- Spring contact between a coaxial jack and the plunger behind a quartz crystal. It carries a 6 MHz signal and pushes the plunger up against the crystal.
- Jack pin: 1.2 mm thick, horizontal, reaching 9 mm inward from the jack's seat. The spring is joined to it for good.
- Plunger: vertical, its lower tip 4 mm below the pin's axis in use. It stands 12 mm from the jack's seat in one monitor and 10.5 mm in the other; one part serves both.
- Travel: with the crystal's cap off, the plunger should follow about 0.5 mm upward.
- Room: in the first monitor a pocket 9 mm wide, from 4 to 16.4 mm from the jack's seat; in the second a 13 mm bore round the plunger's axis. Both have a roof 2 mm above the pin's axis.
- Vacuum of 1e-5 mbar.
- 80 a year, two in each machine.

This part is wire and spring at once, so it needs a metal that conducts, solders and springs. Spring-hard phosphor bronze does all three, and 1 µm of gold keeps the contact clean.

It is an L of strip, 3 mm wide and 0.3 mm thick. The upright has a 1.3 mm eye, soldered on the jack's pin. It stands 5 mm from the jack's seat, clear of the walls in both monitors. The level leg runs 9 mm inward and so passes under the plunger at either distance. The bend's inside radius is 0.6 mm, twice the thickness, because hard strip cracks in a sharp bend.

The leaf is bent further than it sits, which gives the push. In the tighter monitor the level lever is 5.5 mm and the upright flexes over 4 mm. For 0.5 mm the force is 0.5 × 742/(5.5³/3 + 5.5² × 4) = 2.1 N, with EI = 742 N mm². Beside the eye 1.7 mm of width remains: 2.1 × 5.5/(1.7 × 0.3²/6) = 450 MPa, which calls for the hard temper.

The model, in build123d:

```python
"""Angled leaf."""

from functools import cache
from build123d import *

COOLED_SIZE = (24, 27, 13)
COOLED_FOOT = (36, 9)
JACK_THREAD = 4
JACK_PIN = (1.2, 5)
LEAF_T, LEAF_W, LEAF_Z, LEAF_ROOM = 0.3, 3, 2, 8
DOWN = (Align.CENTER, Align.CENTER, Align.MAX)


def facing_x(x, y=0, z=0):
    """A place on a face across x, looking away from x = 0."""
    return Pos(x, y, z) * Rot(0, 90 if x > 0 else -90, 0)


COOLED_JACKS = (Pos(-5, 0, COOLED_FOOT[1]), facing_x(-COOLED_SIZE[0] / 2, 0, 6))


def folded(points, thickness, plane, radius=None):
    """The section of a bent sheet: the points run along one face, the metal lies to their left. The usual inside radius is one thickness."""
    points, radius = [Vector(point) for point in points], radius or thickness
    ways = [(b - a).normalized() for a, b in zip(points, points[1:])]
    lefts = [Vector(-way.Y, way.X) for way in (ways[0], *ways, ways[-1])]
    back = [point + (a + b) * (thickness / (1 + a.dot(b))) for point, a, b in zip(points, lefts, lefts[1:])]
    with BuildSketch(plane) as sketch:
        Polygon(*points, *reversed(back), align=None)
        for face, behind, before, after in zip(points[1:], back[1:], ways, ways[1:]):
            outside, inside = (face, behind) if before.cross(after).Z > 0 else (behind, face)
            fillet(sketch.vertices().sort_by_distance(outside)[0], radius + thickness)
            fillet(sketch.vertices().sort_by_distance(inside)[0], radius)
    return sketch.sketch


def drill(places, diameter, depth):
    with Locations(*places):
        Cylinder(diameter / 2, depth, align=DOWN, mode=Mode.SUBTRACT)


@cache
def make_angled_leaf():
    """Its eye is soldered on the jack's pin; its level leg lifts the plunger against the crystal.
    Drawn as it sits in use, not as it is bent when free. The jack's seat is at x = -12 and the pin's axis at z = 6; the first monitor's plunger stands on x = 0."""
    upright = JACK_THREAD + 1 - COOLED_SIZE[0] / 2
    with BuildPart() as leaf:
        extrude(folded([(2, LEAF_Z), (upright, LEAF_Z), (upright, LEAF_ROOM - 0.5)], LEAF_T, Plane.XZ, 2 * LEAF_T), LEAF_W / 2, both=True)
        drill(COOLED_JACKS[1:], JACK_PIN[0] + 0.1, JACK_THREAD + JACK_PIN[1] + 1)
    return leaf.part


result = make_angled_leaf()
```
